While their glue sets, 28 magnets in a steel rotor cup pull at each other and slide together, so something must hold them at an even pitch and then stay in the motor for good. The cup's bore is 54.46 mm, with a ledge inside it from 52.4 mm outward. Measured from that ledge, the magnets' ends must stand at 0.9 mm; each magnet is 10.5° wide, 1.8 mm thick and 10 mm long. A fixed stator of 50 mm lies inside the magnets and must stay clear. 1,500 cups are built a year, with up to 4,800 rpm in use.

A ring with 28 equal bays is slow to mill and quick to mould, and 1,500 a year pay for a small two-plate tool. I choose PA6 with 30% glass, which is stiff enough for teeth about 1 mm wide and does not disturb the magnets' field.

The base is 0.9 mm thick and sets the magnets' height over the ledge. The teeth rise 2.1 mm above it: enough to space the magnets' ends, while the rest of their length is bonded to bare steel. Each bay is 10.7° wide, which gives a magnet 0.2° of play.

The ring is 54.4 mm outside and 51 mm inside, so it stays 0.5 mm off the stator. At one place the outside is cut to a flat, 0.6 mm deep. The gate sits there, and its stub cannot touch the cup.

CAD program (CadQuery, mm):

```python
"""Magnet comb. Lies on the cup's ledge; its teeth keep the magnets at their pitch while their glue sets."""

from math import cos, radians, sin
import cadquery as cq

EDGE = 0.2  # broken edge
STATOR_D = 50
POLES, AIR_GAP, MAGNET_T, MAGNET_ARC = 28, 0.4, 1.8, 10.5
CUP_BORE = STATOR_D + 2 * (AIR_GAP + MAGNET_T)
COMB_BORE, COMB_T, COMB_H, COMB_PLAY = 51, 0.9, 3, 0.2  # the play in degrees
GATE_FLAT = CUP_BORE / 2 - 0.6  # keeps the stub of the comb's gate off the cup


def polar(d, angle):
    return (d / 2 * cos(radians(angle)), d / 2 * sin(radians(angle)))


def sector(bore, d, spread):
    """The outline of a straight-ended piece of a ring, spread degrees to each side of +X."""
    return [polar(bore, -spread), polar(d, -spread), polar(d, spread), polar(bore, spread)]


bay = (
    cq.Workplane("XY", origin=(0, 0, COMB_T))
    .polyline(sector(COMB_BORE - 1, CUP_BORE + 1, (MAGNET_ARC + COMB_PLAY) / 2))
    .close()
    .extrude(COMB_H - COMB_T)
    .val()
)
bays = cq.Workplane("XY").polarArray(0, 0, 360, POLES).eachpoint(lambda loc: bay.moved(loc))
gate = cq.Workplane("YZ", origin=(GATE_FLAT, 0, 0)).rect(CUP_BORE, 3 * COMB_H).extrude(CUP_BORE)

comb = (
    cq.Workplane("XY")
    .circle(CUP_BORE / 2)
    .circle(COMB_BORE / 2)
    .extrude(COMB_H)
    .faces("<Z")
    .edges(cq.selectors.RadiusNthSelector(-1))
    .chamfer(EDGE)
    .cut(bays)
    .cut(gate)
)

result = comb
```
